A robot charges through two bare contacts that a dock's sprung pins touch from behind; 8,000 are needed a year. Distances run to the rear from the face of the insulating bush that the contact rests on.

- Current 20 A, pin force 10 N, many dockings, wet cleaning nearby
- Bush and washer: 8.1 mm bore, 7 mm long together with the bracket between them
- Ahead of them, on the side away from the dock, a cable lug 1 mm thick and an M5×12 screw, whose pull must pass through lug and contact without relying on plastic
- Guide funnel: its narrow end, 20 mm across, lies about 14 mm from the bush face; the pin may arrive anywhere within it
- Keep within 13 mm of the bush face

The pin can land anywhere in a 20 mm opening, so the contact's head is 24 mm across, with a flat of 22 mm inside its chamfer. It stands 11 mm out from the bush, and is flat across its whole 22 mm. With a pip in the middle, 6 mm across and 0.6 mm high, a pin that lands across the pip's edge would bear on a sharp step instead of the flat, and 20 A through so small a spot would heat it and wear off its nickel.

The shank is 8 mm across and 7 mm long, exactly the length of bush, bracket and washer. Its end therefore meets the cable lug, and the screw clamps copper on brass. If the shank were shorter, the joint would rest on plastic, which creeps, and a loose joint heats up at 20 A.

All of this is round, so it is turned from C360 brass, which conducts and cuts well. Nickel plating keeps the face clean in the wet. The M5 thread is blind and 12.5 mm deep. The screw enters by 11 mm and doesn't reach the bottom.

The model, in CadQuery:

```python
"""Charging contact. The origin is the middle of the shank's end, where the cable lug lies; z runs to the rear, and the bush face is at z = 7."""

import cadquery as cq

TAP_DRILL = {3: 2.5, 4: 3.3, 5: 4.2, 6: 5}
CONTACT_HOLE = (12.5, 14)
CONTACT_SHANK = (8, 7)


def blind_thread(d, depths):
    thread = cq.Workplane("XY").circle(d / 2).extrude(depths[0])
    drill = cq.Workplane("XY").circle(TAP_DRILL[d] / 2).extrude(depths[1])
    return thread.union(drill)


# The face is flat right across, as the pin may land anywhere on it.
CONTACT = [(0, 0), (CONTACT_SHANK[0] / 2 - 0.3, 0), (CONTACT_SHANK[0] / 2, 0.3), (CONTACT_SHANK[0] / 2, CONTACT_SHANK[1]), (12, CONTACT_SHANK[1]), (12, 17), (11, 18), (0, 18)]

contact = (
    cq.Workplane("XZ")
    .polyline(CONTACT)
    .close()
    .revolve(360, (0, 0, 0), (0, 1, 0))
    .cut(blind_thread(5, CONTACT_HOLE))
)

result = contact
```
